- Closes the lower end of an indoor wall box, 660 wide and 160 deep, and lets all conduits in from below.
- Datum: x from the centre line, y back from the open face, z up from the outside of this wall, in mm.
- Feeder: one conduit of 1½, 2, 2½, 3 or 3½ in, centred at x 0, y 81. Holes: 50.4, 62.7, 75.4, 91.3 or 104.8.
- Branches: at least 20 conduits of ½ or ¾ in (holes 22.2 or 28.2).
- Unused entries stay shut under 44 N, yet open with screwdriver and pliers.
- Side walls: inner faces at x ±328.5, with 4.2 mm holes at z 11, y 33, 80 and 127. Their front flanges reach in to x ±310.
- Back sheet: front face at y 158.5, with 4.2 mm holes at z 11, x 0, ±146 and ±292.
- Earth: this wall meets the back sheet and side walls on bare metal.
- The door trim needs a 20 mm land at the open face.
- Needed: 2,000 a year.

Most of this wall is conduit entries, and the installer chooses their sizes on site. So each place but two has concentric knockouts: five sizes for the feeder, two for each branch.

Twenty-four branch places stand in eight columns of three, at 35.3 × 35 mm. With 28.2 mm holes that leaves about 7 mm of sheet between neighbours. Two open ¾ in holes near the rear corners bring the total to 26; left unused, they need plugs.

A laser slits each rim 0.15 mm wide, except at its ties. Branch slugs hang on two ties, so a screwdriver tips them about the line between. Feeder rims have three, widening from 1.5 mm on the smallest to 3.5 mm on the largest, so an inner slug gives way before the ring round it. Alternate rings are pressed in by 0.5 mm.

Four 20 mm flanges are then formed in the press: one is the trim's land, three take rivets. The front one stops 0.3 mm short of each side wall's flange, leaving a narrow seam. The sheet is 1.5 mm DC01, powder coated except on the outsides of the three riveted flanges, which stay bare to earth the wall.

The model, in CadQuery:

```python
"""Bottom wall."""

from math import cos, degrees, radians, sin
import cadquery as cq

SIDES = (-1, 1)
SHEET = 1.5  # every bend has an inside radius of one thickness
BOX_W = 660
BOX_DEEP = 160
FLANGE = 20
SEAM = 0.3
BACK_Y = BOX_DEEP - SHEET
RIVET_HOLE = 4.2
RIVET_EDGE = 11
END_RIVETS_X = [146 * k for k in range(-2, 3)]
CORNER_RIVETS_Y = (33, 80, 127)
CONDUIT = {0.5: 22.2, 0.75: 28.2, 1: 34.9, 1.5: 50.4, 2: 62.7, 2.5: 75.4, 3: 91.3, 3.5: 104.8}  # knockouts by trade size, NEMA 250
KNOCKOUT_STEP, KNOCKOUT_SLIT, KNOCKOUT_PIERCE = 0.5, 0.15, 1.2  # the rims are slit by laser, each cut from a start hole, not lanced
TIES = {0.5: (2, 2.5), 0.75: (2, 3.5), 1: (2, 4.5), 1.5: (3, 1.5), 2: (3, 2), 2.5: (3, 2.5), 3: (3, 3), 3.5: (3, 3.5)}
BRANCH_SIZES = (0.75, 0.5)
FEEDER_SIZES = (3.5, 3, 2.5, 2, 1.5)
BRANCH_KNOCKOUTS = [(s * (83 + 35.3 * k), y) for s in SIDES for k in range(4) for y in (54, 89, 124)]
FEEDER_KNOCKOUT = (0, 81)
CORNER_KNOCKOUTS = [(s * 279.5, 128) for s in SIDES]
BOTTOM_KNOCKOUTS = [(BRANCH_KNOCKOUTS, BRANCH_SIZES), ([FEEDER_KNOCKOUT], FEEDER_SIZES)]


def folded(reach):
    """Bent angle with its outside corner along x, which reaches so far to either side."""
    bend = 2 * SHEET
    return (
        cq.Workplane("YZ")
        .moveTo(0, FLANGE)
        .lineTo(0, bend)
        .tangentArcPoint((bend, -bend))
        .lineTo(FLANGE, 0)
        .lineTo(FLANGE, SHEET)
        .lineTo(bend, SHEET)
        .tangentArcPoint((-SHEET, SHEET))
        .lineTo(SHEET, FLANGE)
        .close()
        .extrude(reach, both=True)
    )


def polar(r, angle):
    return r * cos(radians(angle)), r * sin(radians(angle))


def rim_cuts(sizes):
    """Radius, first angle and sweep of each cut from tie to tie. A ring on two ties has them square to those of its slug."""
    cuts = []
    for k, size in enumerate(sizes):
        (count, wide), r = TIES[size], (CONDUIT[size] - KNOCKOUT_SLIT) / 2
        first, tie = 90 * k if count == 2 else 90, degrees(wide / r)
        cuts += [(r, first + 360 * n / count + tie / 2, 360 / count - tie) for n in range(count)]
    return cuts


def knockout_slits(sizes):
    """Cutter for the slit rims of one set of concentric knockouts."""
    depth = SHEET + KNOCKOUT_STEP
    slits = cq.Workplane()
    for r, start, sweep in rim_cuts(sizes):
        inner, outer = r - KNOCKOUT_SLIT / 2, r + KNOCKOUT_SLIT / 2
        middle, end = start + sweep / 2, start + sweep
        rim = (
            cq.Workplane()
            .moveTo(*polar(outer, start))
            .threePointArc(polar(outer, middle), polar(outer, end))
            .lineTo(*polar(inner, end))
            .threePointArc(polar(inner, middle), polar(inner, start))
            .close()
            .extrude(depth)
        )
        pierce = (
            cq.Workplane()
            .moveTo(*polar(r, start + degrees(KNOCKOUT_PIERCE / 2 / r)))
            .circle(KNOCKOUT_PIERCE / 2)
            .extrude(depth)
        )
        slits = slits.union(rim).union(pierce)
    return slits.val()


half, inset = BOX_W / 2 - SHEET, 2 * SHEET + 1

# floor and end flanges
depth = BACK_Y - 2 * inset
inside = (
    cq.Workplane(origin=(0, BACK_Y / 2, SHEET))
    .box(2 * (half - SHEET), depth, FLANGE, centered=(True, True, False))
    .edges("|Y and <Z")
    .fillet(SHEET)
)
wall = (
    cq.Workplane(origin=(0, BACK_Y / 2, 0))
    .box(2 * half, depth, FLANGE, centered=(True, True, False))
    .edges("|Y and <Z")
    .fillet(2 * SHEET)
    .cut(inside)
)

# front and back flanges
wall = wall.union(folded(BOX_W / 2 - FLANGE - SEAM))
wall = wall.union(folded(half - inset).mirror("XZ").translate((0, BACK_Y, 0)))

# rivet holes and open corner knockouts
wall = wall.cut(
    cq.Workplane("YZ")
    .pushPoints([(y, RIVET_EDGE) for y in CORNER_RIVETS_Y])
    .circle(RIVET_HOLE / 2)
    .extrude(BOX_W, both=True)
)
wall = wall.cut(
    cq.Workplane("XZ", origin=(0, BACK_Y, 0))
    .pushPoints([(x, RIVET_EDGE) for x in END_RIVETS_X])
    .circle(RIVET_HOLE / 2)
    .extrude(2 * SHEET, both=True)
)
wall = wall.cut(
    cq.Workplane()
    .pushPoints(CORNER_KNOCKOUTS)
    .circle(CONDUIT[BRANCH_SIZES[0]] / 2)
    .extrude(2 * SHEET, both=True)
)

# Concentric knockouts: each rim is slit, and from the largest inward every other ring is pressed into the box.
rings = cq.Sketch()
for places, sizes in BOTTOM_KNOCKOUTS:
    for k, size in enumerate(sizes):
        rings = rings.push(places).circle((CONDUIT[size] - KNOCKOUT_SLIT) / 2, mode="s" if k % 2 else "a").reset()
wall = wall.union(cq.Workplane(origin=(0, 0, SHEET)).placeSketch(rings).extrude(KNOCKOUT_STEP))
wall = wall.cut(cq.Workplane().placeSketch(rings).extrude(KNOCKOUT_STEP))
for places, sizes in BOTTOM_KNOCKOUTS:
    rims = knockout_slits(sizes)
    wall = wall.cut(cq.Workplane().pushPoints(places).eachpoint(lambda loc: rims.moved(loc)))

result = wall
```
